The carriage of a sliding table joins four guide blocks, a belt clamp and the table, and straddles a fixed cover. The datum is its centre, with z = 0 on the blocks' tops.

- Blocks 58.8 x 32 mm have centres at (±45, ±30), each with M3 threads on a 25 mm square.
- The clamp lies under z = 0 with M3 threads at (±5, 23). Its head rises to z = 6 over x = ±10, y = -1.5 to 17, and is worked from above.
- The cover fills y = ±45.5, z = 7 to 16. Fixed walls stand at y = ±55.
- The table's underside is at z = 18, with M4 screws at (±50, ±50.5).
- Buffers face each other 466 mm apart, at z = -0.5 to 6.5. The stroke is 300 mm, plus 3 spare at each end.
- Load: 150 N down, and 140 N along from the belt.
- 240 a year.

The buffers fix the length: 466 - 306 = 160 mm. The outer blocks end 5.6 mm inside that, so the saddle hits the buffers, not the blocks.

The cover forces a U shape. A 6 mm plate runs under it with 1 mm to spare, and two ears 7 mm thick, from y = 47 to 54, rise past it to the table. They clear the cover by 1.5 mm and the walls by 1 mm. Each ear has two M4 threads 9 mm deep on its middle line.

Heads on the plate would scrape the cover, so all 18 M3 screws sit in counterbores 3.2 mm deep, with 2.8 mm of metal under them. The 150 N bends this plate by next to nothing; screw seats set its thickness, not strength. A 25 x 22 mm window lets the clamp's head through.

It is milled in one piece from 6061 plate, so no joint can shift between blocks and table, then tumbled and anodised.

CAD program (CadQuery, mm):

```python
"""Y saddle. Here z = 0 lies 19 mm below the blocks' tops, which are the brief's z = 0."""

import cadquery as cq

PITCH = {3: 0.5, 4: 0.7, 5: 0.8, 6: 1.0, 8: 1.25}
TAP_DRILL = {3: 2.5, 4: 3.3, 5: 4.2, 6: 5.0, 8: 6.8}
CLEAR = {3: 3.4, 4: 4.5, 5: 5.5, 6: 6.6, 8: 9.0}
COUNTERBORE = {3: 6.2, 4: 7.6, 5: 9.5, 6: 11.0}
SEAT = 3
GUIDE_Y = 30
BLOCK_HIGH = 16
BLOCK_HOLES = 25
PLATE_UNDER = SEAT + BLOCK_HIGH
PLATE_TOP = PLATE_UNDER + 6
HEAD_SUNK = 3.2
CLAMP_LONG = 20
CLAMP_FACE = -1.5
CLAMP_BACK = 17
CLAMP_SCREWS = [(-5, 23), (5, 23)]
SADDLE_LONG, SADDLE_EARS, SADDLE_TOP, SADDLE_BLOCKS = 160, (47, 54), 37, (-45, 45)
TABLE_SCREWS = [(x, y) for x in (-50, 50) for y in (-50.5, 50.5)]


def square(side, x=0, y=0):
    return [(x + i * side / 2, y + j * side / 2) for i in (-1, 1) for j in (-1, 1)]


def block_screws(blocks):
    return [spot for x in blocks for y in (-GUIDE_Y, GUIDE_Y) for spot in square(BLOCK_HOLES, x, y)]


piece = (
    cq.Workplane("XY", origin=(0, 0, PLATE_UNDER))
    .rect(SADDLE_LONG, 2 * SADDLE_EARS[1])
    .extrude(SADDLE_TOP - PLATE_UNDER)
)
channel = (
    cq.Workplane("XY", origin=(0, 0, PLATE_TOP))
    .rect(SADDLE_LONG, 2 * SADDLE_EARS[0])
    .extrude(SADDLE_TOP - PLATE_TOP)
)
piece = piece.cut(channel)

# Screws into the blocks and the belt clamp, and the window for the clamp's head.
piece = (
    piece.copyWorkplane(cq.Workplane("XY", origin=(0, 0, PLATE_TOP)))
    .pushPoints(block_screws(SADDLE_BLOCKS) + CLAMP_SCREWS)
    .cboreHole(CLEAR[3], COUNTERBORE[3], HEAD_SUNK, PLATE_TOP - PLATE_UNDER)
)
window = (
    cq.Workplane("XY", origin=(0, (CLAMP_FACE + CLAMP_BACK - 0.5) / 2, PLATE_UNDER))
    .rect(CLAMP_LONG + 5, CLAMP_BACK - CLAMP_FACE + 3.5)
    .extrude(PLATE_TOP - PLATE_UNDER)
    .edges("|Z")
    .fillet(3.5)
)
piece = piece.cut(window)

piece = (
    piece.copyWorkplane(cq.Workplane("XY", origin=(0, 0, SADDLE_TOP)))
    .pushPoints(TABLE_SCREWS)
    .hole(4, 9)
    .pushPoints(TABLE_SCREWS)
    .hole(TAP_DRILL[4], 9 + 2 * PITCH[4])
)

result = piece
```
